Under hard acceleration a strapped battery creeps along a smooth plate. Design a grip pad to go between them, 1,500 a year.

The pad sits on the flat top plate of a quadcopter, centred on the frame, x lengthwise.
- Strap slots in the plate begin at y = ±12 and must stay open.
- The plate has a centre window within x = ±9.6, y = ±5.8, and four more between x = 7.9 and 23, y = 2.8 and 8.5, mirrored to each quarter. Rubber over them would have nothing to stick to.
- Screw heads elsewhere on the plate stand 0.3 mm proud; the battery must clear them.

The battery's share of the load is about 7 N in any direction, helped by the strap's tension. It is changed many times a day, sometimes with wet hands. The frame has barely a gram to spare.

Grip in the wet calls for a soft surface with edges, so the pad is EPDM with a tread of small diamond studs. Each is 0.3 mm high and 1.2 mm across its foot, set 1.4 mm apart, and water can escape between them. Their sides slope at 40°, so they leave the mould easily and don't tear when the battery is dragged off.

Total thickness is 1.5 mm, which lifts the battery well over the 0.3 mm screw heads. The outline is about 50 by 23 mm with tapered ends, and its sides stop at y = 11.7, just short of the strap slots.

The openings repeat the plate's windows, so no rubber is carried where it can't stick. The underside is flat for a self-adhesive backing.

It is press moulded, with the tread cut into the upper half of the mould. The grip on a wet battery is to be tested.

The model, in build123d:

```python
"""Battery pad."""

import math
from build123d import *

def across(corners):
    """The same corners on the other side of the centre line, in the same sense."""
    return [(x, -y, r) for x, y, r in reversed(corners)]


def ahead(corners):
    """The same corners mirrored from tail to nose, in the same sense."""
    return [(-x, y, r) for x, y, r in reversed(corners)]


def whole(half):
    """A symmetric outline from one half."""
    return half + across(half)


def pair(corners):
    return [corners, across(corners)]


def four(corners):
    return pair(corners) + pair(ahead(corners))


WINDOW_R = 0.8  # the least inside radius
PAD_WINDOWS = [whole([(9.6, 0.6, WINDOW_R), (4.3, 5.8, 1), (-4.3, 5.8, 1), (-9.6, 0.6, WINDOW_R)]),
               *four([(13, 2.8, 1), (23, 2.8, WINDOW_R), (17.6, 8.5, 1), (7.9, 8.5, WINDOW_R)])]
PAD = 1.5
PAD_OUTLINE = whole([(24.8, 5.2, 1.5), (18.4, 11.7, 1.5), (-18.4, 11.7, 1.5), (-24.8, 5.2, 1.5)])
TREAD_PITCH, TREAD_DEPTH, TREAD_FOOT, TREAD_TAPER = 1.4, 0.3, 1.2, 40


def outline(corners):
    """A face through corners (x, y, radius)."""
    with BuildSketch() as sketch:
        Polygon(*[c[:2] for c in corners], align=None)
        for x, y, radius in corners:
            if radius:
                fillet(sketch.vertices().sort_by_distance((x, y, 0))[0], radius)
    face = sketch.face()
    return face if face.normal_at().Z > 0 else -face


def outlines(shapes):
    return [outline(corners) for corners in shapes]


land = outline(PAD_OUTLINE).cut(*outlines(PAD_WINDOWS)).face()
with BuildPart() as stud:
    with BuildSketch(Plane.XY.offset(PAD - TREAD_DEPTH)):
        Rectangle(TREAD_FOOT, TREAD_FOOT, rotation=45)
    extrude(amount=TREAD_DEPTH, taper=TREAD_TAPER)
step, reach = TREAD_PITCH / math.sqrt(2), TREAD_FOOT / math.sqrt(2)
columns, rows = (int(size / step / 2) for size in tuple(land.bounding_box().size)[:2])
grid = [(i * step, j * step) for i in range(-columns, columns + 1) for j in range(-rows, rows + 1) if (i + j) % 2]
rims = Compound(land.wires())
studs = [point for point in grid if land.is_inside(point) and rims.distance_to(point) > reach * 0.75]
with BuildPart() as pad:
    extrude(land, PAD - TREAD_DEPTH)
    with Locations(*studs):
        add(stud.part)
    extrude(land, PAD, mode=Mode.INTERSECT)

result = pad.part
```
